- Fixed foot of a floor-standing welding robot; 400 a year.
- Datum: turning axis at floor level, x forward, y left.
- Floor: four M16 anchors at x, y ±150; 8 mm pins at (170, 110) and (−110, −170).
- Turning reducer's fixed face at z 100: 160 mm pilot, 4 mm engaged. Eighteen M10 threads face down in groups at 0°, 120° and 240°, radii 44 and 62. A 10 mm pin stands at radius 62, 60°. An O-ring 52 × 3 under the face keeps the grease in; it drains to the rear through an M10 × 1 pipe at y 0, z 89.
- Turntable's underside passes at z 204. At zero a 5 mm pin goes through it into the rim, at radius 172, −50°.
- Rear, at x −187: cable box, M5 at y ±92, z 34 and 160, with an M6 earth screw behind its hatch at y 10, z 35; end stop, M12 at y ±34 and 10 mm dowels at y ±17, all at z 189, pushed sideways with up to 30 kN in a crash.
- A cable loop, radii 117 to 157, rolls round the axis between z 28 and 180. Its shelf needs M5 at radius 160, 82° and 146°, z 145; its clamp M5 at radii 108 and 160, 205°, z 28.
- Loads: 2,200 N·m overturning, 1,700 N·m about the axis.

Two rings answer this brief: a pedestal for the reducer and a drum round it, with the cable loop between them. One cored sand casting gives both. Cast iron suits a part that never moves, because its weight burdens no drive.

The pedestal is hollow and open below, so the eighteen M10 screws are driven up through its 22 mm plate. Its outside is about 92 mm in radius and the drum's wall starts near 172, which leaves room for the cables. The drum's wall is 8 mm thick and its floor 20 mm. The rim ends at z 202, 2 mm under the turntable.

Only four corner pads touch the floor, so the rest of the foot's underside stays as cast. The overturning moment pulls 2,200 / 0.3 = 7.3 kN on a pair of anchors.

At the rear a flat neck has a window for the cables. A solid boss above it takes the stop's screws and two dowels, so that the crash force does not rest on screw friction alone.

The model, in CadQuery:

```python
"""Base."""

import math
import cadquery as cq

J1_CARRIER_HIGH = 100
STOCK = 3  # on the machined faces of castings
DRAFT = 1.5
LEAD_IN = 0.8
PITCH = {3: 0.5, 4: 0.7, 5: 0.8, 6: 1, 8: 1.25, 10: 1.5, 12: 1.75, 16: 2}
CLEAR = {3: 3.4, 4: 4.5, 5: 5.5, 6: 6.6, 8: 9, 10: 11, 12: 13.5, 16: 18}


def polar(radius, angle):
    return radius * math.cos(math.radians(angle)), radius * math.sin(math.radians(angle))


def ring(pitch_circle, count, start=0):
    return [polar(pitch_circle / 2, start + k * 360 / count) for k in range(count)]


def corners(x, y):
    return [(x, y), (-x, y), (-x, -y), (x, -y)]


def oblong(x0, x1, y0, y1, radius):
    return (
        cq.Sketch()
        .push([((x0 + x1) / 2, (y0 + y1) / 2)])
        .rect(x1 - x0, y1 - y0)
        .reset()
        .vertices()
        .fillet(radius)
    )


def revolved(profile, z=0):
    """A profile of (radius, height), turned about the z axis."""
    return cq.Workplane("XZ", origin=(0, 0, z)).polyline(profile).close().revolve(360, (0, 0, 0), (0, 1, 0))


def disc(d, z0, z1):
    return cq.Workplane(origin=(0, 0, z0)).circle(d / 2).extrude(z1 - z0)


def blend(body, shape, radius):
    """Adds a boss or rib, with a fillet at its root."""

    def at_root(edge):
        middle = cq.Vertex.makeVertex(*edge.positionAt(0.5).toTuple())
        return all(part.val().distance(middle) < 0.01 for part in (body, shape))

    return body.union(shape).edges().filter(at_root).fillet(radius)


def notch(point, width, z0, z1):
    """A lug or rib round a hole; it runs outward into the drum's wall."""
    angle = math.degrees(math.atan2(point[1], point[0]))
    x, y = polar(width / 2, angle)
    return (
        cq.Workplane(origin=(0, 0, z0))
        .center(point[0] + x, point[1] + y)
        .slot2D(2 * width, width, angle)
        .extrude(z1 - z0)
    )


def spots(points, z=0):
    return cq.Workplane(origin=(0, 0, z)).pushPoints(points)


def passing(places, d, depth):
    return places.circle(d / 2).extrude(-depth - 0.5)


def blind_holes(places, d, depth, core, deep):
    tip = deep + core / 2 * math.tan(math.radians(20))
    tool = revolved([(0, 0.5), (d / 2, 0.5), (d / 2, -depth), (core / 2, -depth), (core / 2, -deep), (0, -tip)]).val()
    return cq.Compound.makeCompound(places.eachpoint(lambda loc: tool.moved(loc), True).vals())


def tapped(places, d, depth, pitch=None):
    pitch = pitch or PITCH[d]
    # diameter and depth of the drill that goes before a tap
    return blind_holes(places, d, depth, round((d - pitch) * 10 + 0.1) / 10, depth + 2 * pitch)


def reamed(places, d, depth):
    return blind_holes(places, d, depth, d - 0.08, depth + 1)


DOWEL_D, DOWEL_LONG = 10, 20  # of the reducers' outputs; half of it is pressed in
STOP_DOWEL_IN = 20
PLUG_D, PLUG_PITCH, PLUG_LENGTH = 10, 1, 8  # grease plugs, DIN 906 M10 x 1
CLUSTER = [(62, -25.5), (62, -8.5), (62, 8.5), (62, 25.5), (44, 12), (44, -12)]
CLUSTER_ANGLES = (60, 180, 300)
# cycloidal reducer, two-stage, size 80, 121 to 1, 784 N m
CARRIER_D, CARRIER_BOLT, CARRIER_DOWEL = 160, 10, [(62, 0)]
CARRIER_BOLTS = [polar(r, a + turn) for turn in CLUSTER_ANGLES for r, a in CLUSTER]
CARRIER_RECESS = 4
CORD = 3
GROOVE_DEEP = 2.4
GROOVE_WIDE = 4
FACE_RING = 52  # bore of the O-ring under the carrier, between its grease way and its screws

FOOT_HALF, FOOT_LOW, FOOT_TOP, FOOT_PAD = 186, 6, 24, 120
ANCHORS = corners(150, 150)  # four M16 on a 300 square
DRUM_R, DRUM_TOP, DRUM_WALL, DRUM_FLOOR = 181, 202, 8, 26
PEDESTAL_R, PEDESTAL_PLATE, HOLLOW_R = 92, 22, 80
NECK_X, NECK_HALF, NECK_TOP = -187, 103, 175
WINDOW_HALF, WINDOW_LOW, WINDOW_TOP = 76, 42, 150
REAR = cq.Plane((NECK_X, 0, 0), (0, -1, 0), (-1, 0, 0))  # the neck's face: x across, y up
BOX_HOLES = [(x, z) for x in (-92, 92) for z in (34, 160)]
EARTH = (-10, 35)  # on the bare face, inside the box and in line with its hatch
RIM_LUGS, LUG_THICK = ring(332, 4, 18), 8  # over the weep holes; the casting is screwed down by them
STOP_HIGH, STOP_HOLES_HALF, STOP_DOWELS_HALF, STOP_PAD_HALF = 189, 34, 17, 50
J1_MARK, J1_PIN, MARK_LUG = polar(172, -50), 5, 16  # at zero a pin passes through the turntable's disc into the rim
INSIDE_SCREWS_R, JAW_SCREWS_HALF = 160, 26  # the outermost threads in the drum leave room for a tap's holder beside its wall
SHELF_LOW, SHELF_RIBS = 145, [polar(INSIDE_SCREWS_R, a) for a in (82, 146)]  # ribs under the harness shelf
FLOOR_PAD = cq.Plane(
    (*polar(INSIDE_SCREWS_R - JAW_SCREWS_HALF, 205), DRUM_FLOOR + 2), (*polar(1, 205), 0), (0, 0, 1)
)  # under the clamp at the fixed end of the harness's loop
BOLT_FACE = J1_CARRIER_HIGH - PEDESTAL_PLATE
J1_CARRIER = cq.Plane((0, 0, J1_CARRIER_HIGH), (*polar(1, 60), 0), (0, 0, 1))  # the drain passes between two groups of its screws
SUMP_D, SUMP_FLOOR = 24, 84
DRAIN = cq.Plane((-PEDESTAL_R - 0.6, 0, SUMP_FLOOR + 5), (0, -1, 0), (-1, 0, 0))

top, lean = DRUM_TOP + STOCK, DRUM_TOP * math.tan(math.radians(1))

# The body with its stock
foot = (
    cq.Workplane(origin=(0, 0, FOOT_LOW))
    .placeSketch(oblong(-FOOT_HALF, FOOT_HALF, -FOOT_HALF, FOOT_HALF, 20))
    .extrude(FOOT_TOP - FOOT_LOW, taper=DRAFT)
    .faces(">Z")
    .edges()
    .fillet(2)
)
drum = revolved([(0, FOOT_LOW), (DRUM_R, FOOT_LOW), (DRUM_R - lean, top), (0, top)])
neck = (
    cq.Workplane(origin=(0, 0, FOOT_LOW))
    .placeSketch(oblong(NECK_X - STOCK - 2.5, -100, -NECK_HALF - 3, NECK_HALF + 3, 8))
    .extrude(NECK_TOP - FOOT_LOW, taper=1)
)
stop_pad = (
    cq.Workplane(origin=(0, 0, NECK_TOP))
    .placeSketch(oblong(NECK_X - STOCK + 0.6, -150, -STOP_PAD_HALF, STOP_PAD_HALF, 3))
    .extrude(DRUM_TOP - NECK_TOP, taper=1)
)
pad_half = (FOOT_PAD - 1) / 2
foot_pads = (
    cq.Workplane(cq.Plane((0, 0, FOOT_LOW), (1, 0, 0), (0, 0, -1)))
    .pushPoints(corners(FOOT_HALF - FOOT_PAD / 2, FOOT_HALF - FOOT_PAD / 2))
    .placeSketch(oblong(-pad_half, pad_half, -pad_half, pad_half, 20))
    .extrude(FOOT_LOW + STOCK, taper=3)
)
body = blend(foot.union(drum), neck, 5).union(stop_pad).union(foot_pads)

# The rooms that the cores take
hollow = (
    revolved([(0, -25), (HOLLOW_R + 1, -25), (HOLLOW_R + 4, FOOT_LOW), (HOLLOW_R, BOLT_FACE - STOCK), (0, BOLT_FACE - STOCK)])
    .faces(">Z")
    .edges()
    .fillet(4)
)
inner, crown = DRUM_R - DRUM_WALL, J1_CARRIER_HIGH + CARRIER_RECESS + STOCK
room = (
    revolved([
        (0, J1_CARRIER_HIGH + STOCK),
        (CARRIER_D / 2 - STOCK, J1_CARRIER_HIGH + STOCK),
        (CARRIER_D / 2 - STOCK, crown),
        (PEDESTAL_R, crown),
        (PEDESTAL_R + 3, DRUM_FLOOR),
        (inner, DRUM_FLOOR),
        (inner - lean - 0.5, top + 30),
        (0, top + 30),
    ])
    .faces("<Z")
    .edges()
    .fillet(8)
)
stop_boss = (
    cq.Workplane(origin=(0, 0, WINDOW_TOP + 12))
    .placeSketch(oblong(-200, -160, -STOP_HOLES_HALF - 12, STOP_HOLES_HALF + 12, 4))
    .extrude(top - WINDOW_TOP - 12)
)
room = room.cut(stop_boss)  # boss for the stop's screws
for p in RIM_LUGS:
    room = room.cut(notch(p, 13, DRUM_TOP - LUG_THICK, top))
room = room.cut(notch(polar(172 - 4, -50), 13, DRUM_TOP - MARK_LUG, top))
for p in SHELF_RIBS:
    room = room.cut(notch(p, 16, FOOT_LOW, SHELF_LOW))
room = room.cut(cq.Workplane(FLOOR_PAD).rect(100, 26).extrude(-5))
window = (
    cq.Workplane(REAR)
    .workplane(offset=-55)
    .placeSketch(oblong(-WINDOW_HALF, WINDOW_HALF, WINDOW_LOW, WINDOW_TOP, 12))
    .extrude(70)
)
room = room.union(window)

base = body.cut(room).cut(hollow)

# Machined faces
seat = J1_CARRIER_HIGH + CARRIER_RECESS
base = (
    base.cut(disc(600, -STOCK - 1, 0))
    .cut(disc(2 * HOLLOW_R - 10, BOLT_FACE - STOCK - 1, BOLT_FACE))
    .cut(disc(600, DRUM_TOP, DRUM_TOP + STOCK + 1))
    .cut(disc(2 * PEDESTAL_R + 6, seat, seat + STOCK + 1))
    .cut(cq.Workplane(REAR).center(0, 105).rect(240, 230).extrude(10))
    .cut(disc(SUMP_D, SUMP_FLOOR, SUMP_FLOOR + PEDESTAL_PLATE))
)

# The carrier's seat, and the groove for the O-ring under it
r = CARRIER_D / 2
base = base.cut(revolved([
    (0, STOCK + 1),
    (r + LEAD_IN, STOCK + 1),
    (r + LEAD_IN, 0),
    (r, -LEAD_IN),
    (r, -CARRIER_RECESS),
    (0, -CARRIER_RECESS),
], seat))
r = (FACE_RING + CORD) / 2
base = base.cut(revolved([
    (r - GROOVE_WIDE / 2, 0),
    (r + GROOVE_WIDE / 2, 0),
    (r + GROOVE_WIDE / 2, CORD),
    (r - GROOVE_WIDE / 2, CORD),
], J1_CARRIER_HIGH - GROOVE_DEEP))

# Through holes
base = (
    base.cut(passing(spots(ANCHORS, FOOT_TOP - 2), CLEAR[16], FOOT_TOP - 2))
    .cut(spots(ANCHORS, FOOT_TOP - 2).circle(36 / 2).extrude(4))
    .cut(spots([(170, 110), (-110, -170)]).circle(8 / 2).extrude(FOOT_TOP + 0.5))  # they locate the robot on its plinth
    .cut(passing(spots(RIM_LUGS, DRUM_TOP), CLEAR[5], LUG_THICK))
    .cut(spots(RIM_LUGS).circle(CLEAR[5] / 2).extrude(DRUM_FLOOR + 4.5))  # weep holes
    .cut(passing(cq.Workplane(J1_CARRIER).pushPoints(CARRIER_BOLTS), CLEAR[CARRIER_BOLT], PEDESTAL_PLATE))
    .cut(passing(cq.Workplane(DRAIN), PLUG_D - PLUG_PITCH, PEDESTAL_R - SUMP_D / 4))  # grease way
)

# Threads and dowel holes
rear = cq.Workplane(REAR)
base = (
    base.cut(tapped(cq.Workplane(DRAIN).pushPoints([(0, 0)]), PLUG_D, PLUG_LENGTH + 3, PLUG_PITCH))
    .cut(tapped(rear.pushPoints([EARTH]), 6, 11))
    .cut(tapped(rear.pushPoints(BOX_HOLES), 5, 10))
    .cut(tapped(rear.pushPoints([(-STOP_HOLES_HALF, STOP_HIGH), (STOP_HOLES_HALF, STOP_HIGH)]), 12, 20))
    .cut(reamed(rear.pushPoints([(-STOP_DOWELS_HALF, STOP_HIGH), (STOP_DOWELS_HALF, STOP_HIGH)]), DOWEL_D, STOP_DOWEL_IN))
    .cut(reamed(cq.Workplane(J1_CARRIER).pushPoints(CARRIER_DOWEL), DOWEL_D, DOWEL_LONG / 2))
    .cut(reamed(spots([J1_MARK], DRUM_TOP), J1_PIN, 8))
    .cut(tapped(spots(SHELF_RIBS, SHELF_LOW), 5, 11))
    .cut(tapped(cq.Workplane(FLOOR_PAD).pushPoints([(-JAW_SCREWS_HALF, 0), (JAW_SCREWS_HALF, 0)]), 5, 13))
)

result = base
```
